This part holds two concentric suction rings under a window robot's floor; 100,000 a year. Datum: ring centre on the glass, x forward, z off the glass. Ovals are given by end radius about y ±12.5.

- Ring flanges, 1.5 mm thick, seat at z 6 on radii 42 to 46.9 and 28 to 32.9. Clamp plates squeeze them 0.25 mm, with 2.2 mm screws: eight on radius 39.3, six on 25.3.
- Floor at z 12; four 2.9 mm screws from above at (±13, ±24).
- Pump hose, 6 mm bore, 11 l/min, from above at (4, −27.4) to the inner chamber.
- Sensor seal at (30.5, 12): 14 mm plug, 18 mm flange. It reads the outer chamber.
- Umbrella valve, 2 mm stem, at (−14, 0).
- Gear housings reach down to z 10 around (−19, 57) and (19, −57). One of the pump's screw bosses, 6.6 mm across, hangs from the floor to z 9 at (−27.8, −8.7).
- The outer chamber empties through the inner one; its failure may take about half the pump's flow.
- Pull: 172 N toward the glass, at 16 kPa.

I need a flat, airtight plate that stays stiff under 172 N, so I mould it in PA6-GF30. The plate is an oval of 94 × 119 mm, 2 mm thick, from z 6 to z 8. A 1.6 mm rim rises to the floor, cut down to z 9.6 under the gear housings. Ribs above the plate tie the four main bosses to the rim, a 3 mm grid below it to each other; each screw takes 43 N.

The clamp screws' bosses end at z 4.75. The clamps stop on them, which leaves the flanges 1.25 mm and sets the squeeze.

The sensor's well has two holes: 3 mm to the outer chamber and 0.9 mm to the inner. At 16 kPa the small one, a short tube with a flow coefficient of about 0.8, passes about 4.5 l/min, about half of the 8.7 l/min that the pump still moves there. A 1 mm hole would pass about 5.6 l/min, nearly two thirds, which is more than the half allowed. The hose's spigot, 6.7 mm outside with a 3.5 mm bore, is moulded on. Two 1.6 mm holes beside the stem's hole feed the umbrella valve.

The model, in CadQuery:

```python
"""Ring carrier. The pump empties the inner chamber; the outer one hangs on it by a restrictor, so that a leak there can't drop the robot.

The origin lies on the glass, 16 mm ahead of the ring centre: x here is the brief's x less 16.
"""

import math
import cadquery as cq

THIN = 2
RIB = 1.6
DRAFT, DEEP_DRAFT = 1, 0.6
LEAD_IN = 0.4
PILOT = 2.3
BOSS = 6.6
SMALL_PILOT = 1.75
SMALL_BOSS = 5.4
FLOOR_Z = 12
RING_X, RING_STRAIGHT = -16, 25
OUTER_R, INNER_R = 52.5, 38.5  # at the lip's edge
CARRIER_Z, CARRIER_R, FLANGE_T, SQUEEZE = 6, 47, 1.5, 0.25
CLAMP_SCREW_R = -13.2
CLAMP_Z = CARRIER_Z - FLANGE_T + SQUEEZE
OUTER_SCREW_ANGLES, INNER_SCREW_ANGLES = range(0, 360, 45), (0, 45, 135, 180, 225, 315)
CARRIER_SCREWS, CARRIER_GRID_Z = [(RING_X + sx * 13, sy * 24) for sx in (1, -1) for sy in (1, -1)], 3
CARRIER_RIB_Z, CARRIER_RIB_REACH = 11, 44.2
RELIEF = (RING_X - 14, 0)
RELIEF_STEM = 2
RELIEF_PORTS = (2.8, 1.6)
CASE_NOTCHES, CASE_NOTCH_Z = [(RING_X - s * 19, s * 57) for s in (1, -1)], 9.6
WELL, WELL_D, WELL_Z = (14.5, 12), 14, 11
WELL_PORT, RESTRICTOR = (4.5, 3), (-5, 0.9)  # offset and bore: to the outer chamber, and on to the inner one
PUMP = (-90, 33, 16.5)
PORT_Y = -60.4
PORT_D = 6.5
PORT_BORE = 3.5
SPIGOT_Z = 16.5
VALVE = (-12, PUMP[1] + PORT_Y)


def tan(degrees):
    return math.tan(math.radians(degrees))


def polar(centre, radius, degrees):
    return centre[0] + radius * math.cos(math.radians(degrees)), centre[1] + radius * math.sin(math.radians(degrees))


def peg(spots, d, z0, z1, draft=DRAFT):
    """Round bosses or cored holes, d across at z0 and narrowing toward z1."""
    high = abs(z1 - z0)
    cone = cq.Solid.makeCone(d / 2, d / 2 - high * tan(draft), high, dir=cq.Vector(0, 0, 1 if z1 > z0 else -1))
    return cq.Workplane(origin=(0, 0, z0)).pushPoints(spots).eachpoint(lambda loc: cone.moved(loc), True)


def bore(spots, d, z0, z1):
    """Parallel holes from z0 to z1."""
    return cq.Workplane(origin=(0, 0, z0)).pushPoints(spots).circle(d / 2).extrude(z1 - z0)


def cored_hole(spots, d, z0, z1):
    """Holes with draft, d across at their mouth at z0, and with a lead-in."""
    lead_in = peg(spots, d + 2 * LEAD_IN, z0, z0 + math.copysign(LEAD_IN + 0.1, z1 - z0), 45)
    return peg(spots, d, z0, z1, DEEP_DRAFT).add(lead_in)


def stand(outline, z0, z1, draft=DRAFT):
    """Walls, ribs or pockets: the outline at z0, narrowing toward z1."""
    prism = outline.extrude(abs(z1 - z0), taper=draft)
    return (prism if z1 > z0 else prism.mirror("XY")).translate((0, 0, z0))


def pads(spots, long, wide):
    """Rectangles of one size, centred on the spots."""
    return cq.Workplane().pushPoints(spots).rect(long, wide)


def oval(radius):
    return cq.Workplane().pushPoints([(RING_X, 0)]).slot2D(RING_STRAIGHT + 2 * radius, 2 * radius, 90)


def clamp_screws(lip_r, angles):
    ends = [0 if angle % 180 == 0 else math.copysign(RING_STRAIGHT / 2, 180 - angle) for angle in angles]
    return [polar((RING_X, y), lip_r + CLAMP_SCREW_R, angle) for y, angle in zip(ends, angles)]


OUTER_SCREWS, INNER_SCREWS = clamp_screws(OUTER_R, OUTER_SCREW_ANGLES), clamp_screws(INNER_R, INNER_SCREW_ANGLES)

top, screws = CARRIER_Z + THIN, OUTER_SCREWS + INNER_SCREWS
grid_x, grid_y = CARRIER_SCREWS[0][0] - RING_X, CARRIER_SCREWS[0][1]
grid = [(RING_X, y) for y in (-grid_y, -grid_y / 3, grid_y / 3, grid_y)]
ribs = [(RING_X + s * (grid_x + CARRIER_RIB_REACH) / 2, y) for s in (1, -1) for y in (grid_y, -grid_y)]

carrier = (
    stand(oval(CARRIER_R - 0.5), top, FLOOR_Z)
    .cut(stand(oval(CARRIER_R - 0.5 - RIB), FLOOR_Z, top))
    .cut(stand(pads(CASE_NOTCHES, 18, 9), FLOOR_Z, CASE_NOTCH_Z))
    .union(stand(oval(CARRIER_R), CARRIER_Z, top, draft=0))
    .union(stand(pads(ribs, CARRIER_RIB_REACH - grid_x, RIB), top, CARRIER_RIB_Z))
    .union(stand(pads(grid, 2 * grid_x, RIB), CARRIER_Z, CARRIER_GRID_Z, draft=0))
    .union(stand(pads([(RING_X, 0)], RIB, 2 * grid_y), CARRIER_Z, CARRIER_GRID_Z, draft=0))
    .union(peg(screws, SMALL_BOSS - 0.4, top, FLOOR_Z))
    .union(peg(screws, SMALL_BOSS - 0.4, CARRIER_Z, CLAMP_Z))
    .cut(cored_hole(screws, SMALL_PILOT, CLAMP_Z, FLOOR_Z - 1.2))
    .union(peg(CARRIER_SCREWS, BOSS, top, FLOOR_Z))
    .union(peg(CARRIER_SCREWS, BOSS, CARRIER_Z, CARRIER_GRID_Z))
    .cut(cored_hole(CARRIER_SCREWS, PILOT, FLOOR_Z, CARRIER_GRID_Z + 1.3))
    .union(peg([WELL], WELL_D + 2 * THIN, top, WELL_Z))
    .cut(peg([WELL], WELL_D, WELL_Z, top))
)
for offset, d in (WELL_PORT, RESTRICTOR):
    carrier = carrier.cut(bore([(WELL[0] + offset, WELL[1])], d, top, CARRIER_Z))
carrier = (
    carrier.cut(bore([RELIEF], RELIEF_STEM, top, CARRIER_Z))
    .cut(bore([(RELIEF[0], RELIEF[1] + s * RELIEF_PORTS[0]) for s in (1, -1)], RELIEF_PORTS[1], top, CARRIER_Z))
    .union(peg([VALVE], PORT_D + 0.2, top, SPIGOT_Z))
    .faces(">Z")
    .edges()
    .chamfer(LEAD_IN)
    .cut(bore([VALVE], PORT_BORE, CARRIER_Z, SPIGOT_Z))
)

result = carrier
```
